A benchtop centrifuge keeps its lid shut with a swinging catch under the deck. Design the axle on which that catch swings. Distances count from the front face of the frame that carries it.

- Frame: 2 mm galvanised steel sheet. Its hole may be cut to suit.
- Catch: 2 mm stainless steel with a reamed 5.0 mm hole, lying 12 to 14 mm in front of the frame. It swings through 8 degrees, greased, and must turn freely.
- The catch is slid on from the front after the axle is fixed, and must not come off by itself.
- A tug at the locked lid pulls the catch with 125 N, square to the axle.
- A steel guard ring passes 2.8 mm behind the frame. At least 2 mm of that must stay free.
- Indoors, 5 to 40 °C.
- 4,000 a year.

The catch hangs well out from a thin sheet, so the joint with the frame decides this part. At 13 mm, 125 N gives 1,625 N mm, which is 77 MPa in a 6 mm foot (32 x 1,625 / π6³). The body is 9 mm across, so a ledge 1.5 mm wide bears on the frame round that foot.

A head behind the frame would have only 0.8 mm. The foot is therefore riveted into a countersink, 7.6 mm across at the back, and ends flush. That calls for a ductile brass: C260 spreads cold, where leaded free-cutting brass may split. Brass also runs on the stainless catch without galling.

The part is turned from bar. The body ends at 12 mm and sets the catch's distance. The journal is 4.92 mm, which leaves 0.08 mm of play in the hole. A groove for a 4 mm retaining clip begins at 14.3 mm, so the catch has 0.3 mm of end play.

CAD program (CadQuery, mm):

```python
"""Catch pivot."""

import cadquery as cq

SHEET = 2
GROOVE_D = 4
GROOVE_W = 0.75
EDGE = 0.5
PIVOT_D, PIVOT_SHOULDER, PIVOT_CLIP, PIVOT_L = 5, 12, 14.3, 16.5
PIVOT_BODY, JOURNAL_D, RIVET_D, RIVET_HEAD = 9, PIVOT_D - 0.08, 6, 7.6


def ring(bore, d, low, high):
    return cq.Workplane("XY", origin=(0, 0, low)).circle(d / 2).circle(bore / 2).extrude(high - low)


def rivet_end():
    """The pivot's foot as riveted, flush with the back of the lock frame."""
    r, head = RIVET_D / 2, RIVET_HEAD / 2
    return (
        cq.Workplane("XZ")
        .polyline([(0, 0), (head, 0), (r, head - r), (r, SHEET), (0, SHEET)])
        .close()
        .revolve(360, (0, 0, 0), (0, 1, 0))
    )


foot = rivet_end().translate((0, 0, -SHEET))

pivot = (
    cq.Workplane("XY")
    .circle(PIVOT_BODY / 2)
    .extrude(PIVOT_SHOULDER)
    .faces(">Z")
    .workplane()
    .circle(JOURNAL_D / 2)
    .extrude(PIVOT_L - PIVOT_SHOULDER)
    .faces(">Z")
    .edges()
    .chamfer(EDGE)
    .cut(ring(GROOVE_D, 8, PIVOT_CLIP, PIVOT_CLIP + GROOVE_W))  # DIN 6799 clip
    .union(foot)
)

result = pivot
```
